Design the left front landing leg of a 620 g aircraft. It hangs under a motor pod and folds 90° inward beneath the arm. Take x outward from the motor's axis, y aft and z up from the ground.

The pod's underside is at z 43.7. A lug hangs from it, 3.35 mm thick about y 3.2, with a round end of 3 mm radius about the pivot at x 4.6, z 40.3. A 2 mm pin, 6 mm long, is pressed through the lug.

The lug has two notches for a 3.5 mm ball, whose centre sits 3.8 mm from the pivot. The leg carries this ball and its spring, 3.25 mm across and 9.4 mm long, which pushes with 22 N.

When folded, the leg's upper part enters an opening in the arm 7.4 mm wide, centred on y 3.2. Another rotor's hub then stows alongside, so keep everything behind y -2.8.

One leg may take the whole landing weight, on grass or gravel. 60,000 a year.

Standing on one leg, the aircraft puts 0.62 × 9.81 = 6.1 N on it. The shock of a landing is several times that, with knocks from stones. Even ten times, 61 N, over the blade's 39 mm² of section is only 1.6 MPa. Bending counts for more: half of that sideways at the foot, 30 N at 40 mm from the pivot, is 1200 N mm, which on the blade's section modulus of about 45 mm³ gives 27 MPa. PA6-GF30 bears about 100 MPa even when damp, so it is tough enough, and injection moulding can form the pivot and the spring's bore in the same piece.

The leg is a blade, nearly 5 mm thick and about 13 mm deep at the foot. Its front edge is at y -2.5, clear of the stowed hub. Pockets cored from the rear edge bring most walls to between 1 and 2 mm. About 4 mm stays solid in front of the slot and bore and just below the bore, and may sink or hold voids.

A rib 6.4 mm wide on the inner face fits the arm's opening. At its top, a 3.7 mm slot takes the lug and leaves a cheek of about 1.35 mm on each side for the pin.

Straight below the slot is the bore for spring and ball. It is 3.44 mm at the bottom and widens upward, so one slide forms slot and bore together. A 2 mm side hole at z 26.7 drains it, just above the bore's floor at z 25.6. At z 35 the hole would pass only the rib's thin wall, but water would stand 8 mm deep in the bore. Down here it runs on to the front edge as a groove, 1.5 mm deep in the blade's inner face, where the rib backs the blade.

CAD program (CadQuery, mm):

```python
"""Leg left."""

import math
import cadquery as cq

WALL = 1.2
DRAFT = 0.75
FRONT_Z = 51.8
FRONT_POD = (-8.1, 6.1)
LEG_TOP = FRONT_Z + FRONT_POD[0]
LEG_PIVOT = (4.6, 40.3)
LEG_FRONT, LEG_MID, LEG_BACK = -2.5, 3.2, 11.3
LEG_STEP, LEG_EDGE = 33, 0.35  # height of the step in its rear edge; chamfer of the edges
LEG_BLADE = [(4, 0, 0.5), (8.8, 0, 0.5), (9.9, LEG_TOP), (5.8, LEG_TOP), (5.8, 29.6, 0.5), (3.9, 28.4, 0.5)]
LEG_RIB = [(4.6, 14.5), (8, 14.5), (8, LEG_TOP), (0.6, LEG_TOP), (-0.8, 40, 3), (-0.8, 30.5, 1)]
RIB_W, LUG_W, LUG_R, LUG_PLAY = 6.4, 3.45, 3, 0.25
LEG_PIN_D = 2
BALL_D, BALL_SINK = 3.5, 0.95  # the leg's detent; ball, bore and lug are greased at assembly (PTFE grease for plastics, NLGI 2)
BALL_R = LUG_R + BALL_D / 2 - BALL_SINK  # from the pivot
LEG_SPRING = dict(wire=0.65, outer=3.25, active_coils=9, free_length=11.6, fitted_length=9.4)
LEG_BORE_D = 3.44  # at its foot; it widens to the ball
BALL_SEAT = math.sqrt((BALL_D / 2) ** 2 - (LEG_SPRING["outer"] / 2 - LEG_SPRING["wire"]) ** 2)
LEG_SPRING_Z = LEG_PIVOT[1] - BALL_R - BALL_SEAT - LEG_SPRING["fitted_length"]


def slope(degrees):
    return math.tan(math.radians(degrees))


def outline(corners, inset=0.0, z=0.0):
    """A closed outline through corners (x, y) or (x, y, radius), set in by inset."""
    spots = [cq.Vector(c[0], c[1], z) for c in corners]
    count = len(spots)
    turn = math.copysign(1, sum(spots[i - 1].cross(spots[i]).z for i in range(count)))
    bends = []
    for i, corner in enumerate(corners):
        come, go = (spots[i] - spots[i - 1]).normalized(), (spots[(i + 1) % count] - spots[i]).normalized()
        n0, n1 = (cq.Vector(-v.y, v.x, 0) * turn for v in (come, go))
        tip = spots[i] + (n0 + n1) * (inset / (1 + n0.dot(n1)))
        if len(corner) < 3 or not corner[2]:
            bends.append([tip])
            continue
        convex = math.copysign(1, come.cross(go).z) * turn
        radius = max(corner[2] - convex * inset, 0.2)
        centre = tip + (n0 + n1) * (convex * radius / (1 + n0.dot(n1)))
        bends.append([centre - n * (convex * radius) for n in (n0, (n0 + n1).normalized(), n1)])
    edges = []
    for bend, following in zip(bends, bends[1:] + bends[:1]):
        if len(bend) == 3:
            edges.append(cq.Edge.makeThreePointArc(*bend))
        edges.append(cq.Edge.makeLine(bend[-1], following[0]))
    return cq.Wire.assembleEdges(edges)


def tiers(corners, levels, at="XY"):
    """A solid through one outline at several levels (height, inset)."""
    place = cq.Location(cq.Plane.named(at))
    return cq.Solid.makeLoft([outline(corners, inset, z).moved(place) for z, inset in levels], True)


def prism(corners, z0, z1, draft=DRAFT, at="XY"):
    """The outline at z0, drawn in by the draft on its way to z1."""
    if not draft:
        plane = cq.Plane.named(at)
        return cq.Solid.extrudeLinear(outline(corners, 0, z0).moved(cq.Location(plane)), [], plane.zDir * (z1 - z0))
    return tiers(corners, [(z0, 0), (z1, abs(z1 - z0) * slope(draft))], at)


def post(x, y, d, z0, z1, draft=DRAFT, at="XY"):
    """A round boss or hole of diameter d at z0, drawn in by the draft on its way to z1."""
    plane = cq.Plane.named(at)
    base = plane.toWorldCoords((x, y, z0))
    along = plane.zDir * math.copysign(1, z1 - z0)
    high = abs(z1 - z0)
    if not draft:
        return cq.Solid.makeCylinder(d / 2, high, base, along)
    return cq.Solid.makeCone(d / 2, d / 2 - high * slope(draft), high, base, along)


def rect(x0, x1, y0, y1, r=0):
    return [(x0, y0, r), (x1, y0, r), (x1, y1, r), (x0, y1, r)]


def leg_slot():
    """Takes the arm's lug."""
    (x, z), r, half = LEG_PIVOT, LUG_R + LUG_PLAY, (LUG_W + LUG_PLAY) / 2
    slot = prism([(x + r + 0.15, LEG_TOP + 1), (x + r + 0.05, z - r, 1.5), (-3, z - r), (-3, LEG_TOP + 1)], -LEG_MID - half, -LEG_MID + half, 0, "XZ")
    return [slot, post(x, LEG_MID, LEG_BORE_D, LEG_SPRING_Z, z - r + 0.5, -0.55)]


def leg_pockets():
    """Cored from the rear edge."""
    blade = [prism(rect(5.2, 7.7, z0, z1, 0.6), -LEG_BACK - 1, -LEG_FRONT - 2.2, 0.6, "XZ") for z0, z1 in ((1.6, 13.5), (14.7, LEG_SPRING_Z - WALL))]
    behind_bore = [(5.2, LEG_SPRING_Z, 0.5), (8.2, LEG_SPRING_Z, 0.5), (8.6, 42, 0.5), (7, 42, 0.5), (7, 28.6), (5.2, 27.6, 0.5)]
    return [
        *blade,
        prism(behind_bore, -LEG_BACK - 1, -LEG_MID - 3.3, 0.6, "XZ"),
        prism(rect(0.2, 1.8, 30.4, 35.8, 0.5), -LEG_MID - RIB_W / 2 - 0.5, -LEG_MID + RIB_W / 2 - 1.3, 0.6, "XZ"),
    ]


def make_leg_left():
    """The XZ plane looks toward -y, so its heights are the negative of y."""
    lean = slope(0.6)
    blade_levels = [
        (-y, abs(y - LEG_MID) * lean + edge)
        for y, edge in ((LEG_BACK, LEG_EDGE), (LEG_BACK - LEG_EDGE, 0), (LEG_MID, 0), (LEG_FRONT + LEG_EDGE, 0), (LEG_FRONT, LEG_EDGE))
    ]
    rear_edge = [(LEG_BACK + 1, LEG_STEP + 1.5), (LEG_BACK - 0.6, LEG_STEP), (LEG_BACK - 0.5, 14, 200), (LEG_BACK - 1.2, -1), (LEG_BACK + 1, -1)]
    leg = cq.Workplane(obj=tiers(LEG_BLADE, blade_levels, "XZ")).cut(prism(rear_edge, 0, 12, 0, "YZ"))

    rib_levels = [(-LEG_MID - RIB_W / 2, RIB_W / 2 * lean + 0.02), (-LEG_MID, 0.02), (-LEG_MID + RIB_W / 2, RIB_W / 2 * lean + 0.02)]
    rib_side = [(LEG_MID - 0.4, 14), (LEG_MID + 0.4, 14), (LEG_MID + 4, 33), (LEG_MID + 4, 50), (LEG_MID - 4, 50), (LEG_MID - 4, 33)]
    rib = cq.Workplane(obj=tiers(LEG_RIB, rib_levels, "XZ")).intersect(prism(rib_side, -5, 12, 0, "YZ"))

    leg = (
        leg.union(rib)
        .cut(tiers([(7.3, LEG_FRONT - 0.4), (13, LEG_FRONT - 0.4), (13, LEG_FRONT + 5.3)], [(30, 0), (12, 0), (4, 0.9)]))  # bevel of the front edge
        .cut(post(LEG_PIVOT[0] - 0.2, LEG_SPRING_Z + 1.1, 2, 1 - LEG_MID, 1 - LEG_FRONT, -DRAFT, "XZ"))  # drains the spring's bore, just above its floor
    )
    for hollow in [*leg_slot(), *leg_pockets()]:
        leg = leg.cut(hollow)
    return leg.cut(post(*LEG_PIVOT, LEG_PIN_D + 0.05, -LEG_BACK - 1, -LEG_MID + RIB_W / 2 + 0.01, 0, "XZ"))


result = make_leg_left()
```
